Each of a mower's two drive wheels has a round well, 26 mm across and 10 mm deep, with the wheel's nut at its bottom; this part closes the well against mud and finishes the wheel's face, and 60,000 are needed a year. From the well's rim, the axle's threaded end stands to 0.4 mm below, the nut is 11.5 mm across its corners, and two opposite windows in the well's wall, which narrow upward from 7.5 to 7.1 mm, have their upper edges 6.9 mm down; the flat face round the rim is 34 mm across. The part must stay on when the wheel knocks against kerbs, yet come off by prising when the wheel is removed.

The cap should go on by hand and need no tool or screw, so it snaps into the two windows. It is moulded in ASA, which is springy enough and holds its colour outdoors.

A disc 32 mm across covers the rim, and its underside is raised 0.4 mm, which leaves 0.8 mm over the axle's end. A short skirt of 25.8 mm centres it in the 26 mm well. Two legs, 6 mm wide and 1.4 mm thick, reach down past the nut, with barbs that stand out 0.6 mm. Going in, a barb bends its leg by about 0.6 mm over 7.6 mm, a strain of 1.5 × 1.4 × 0.6 / 7.6² = 2.2 %, which ASA bears for an occasional snap. The barb's upper face slopes at 45°, so a firm pull releases it without breaking the leg. The skirt is slotted beside each leg to let it bend. A slide on each side of the mould frees the barbs.

CAD program (FreeCAD, mm):

```python
"""Hub cap."""

import math
import FreeCAD as App
import Part
from FreeCAD import Vector

DRAFT = 1
CAP_D = 32
CAP_BORE = 26
CATCH_WIDTH, CATCH_DEPTH, BARB = 6, 7, 0.6


def slope(degrees):
    return math.tan(math.radians(degrees))


def outline(size, z=0, inset=0):
    """The closed rectangle of a size, centred on z and moved inward by inset."""
    x, y = size[0] / 2 - inset, size[1] / 2 - inset
    return Part.makePolygon([Vector(-x, -y, z), Vector(x, -y, z), Vector(x, y, z), Vector(-x, y, z), Vector(-x, -y, z)])


def slab(size, z0, z1, draft=DRAFT):
    """A drafted extrusion that narrows from z0 to z1."""
    return Part.makeLoft([outline(size, z0), outline(size, z1, abs(z1 - z0) * slope(draft))], True, True)


def turned(points):
    """A half section (r, z), revolved about z."""
    profile = Part.makePolygon([Vector(x, 0, z) for x, z in points + points[:1]])
    return Part.Face(profile).revolve(Vector(0, 0, 0), Vector(0, 0, 1), 360)


r, seat = CAP_D / 2, CAP_BORE / 2 - 0.1
tip, crest = -CATCH_DEPTH - 2.6, -CATCH_DEPTH - BARB
cap = turned([(0, 2.2), (r - 3.5, 2.2), (r - 3, 2.6), (r - 1, 2.6), (r, 1.6), (r, 0), (seat - 1.4, 0), (seat - 1.4, 0.4), (0, 0.4)])

# a skirt that centres it, and two legs whose barbs let go when it is prised
skirt = turned([(seat, 0), (seat - 0.05, -2.5), (seat - 0.5, -3), (seat - 1.3, -3), (seat - 1.4, 0)])
# the seam of the skirt lies in a gap
skirt = skirt.rotated(Vector(0, 0, 0), Vector(0, 0, 1), 90)
skirt = skirt.cut(slab((CATCH_WIDTH + 3, CAP_D), -4, 1))
leg = turned([(seat, 0), (seat - 0.1, 0.1 - CATCH_DEPTH), (seat + BARB, crest), (seat + BARB - 0.01, crest - 0.3), (seat - 0.5, tip), (seat - 1.25, tip), (seat - 1.4, 0)])
legs = leg.common(slab((CATCH_WIDTH, CAP_D), 0, tip))

result = cap.multiFuse([skirt, legs]).removeSplitter()
Part.show(result)
```
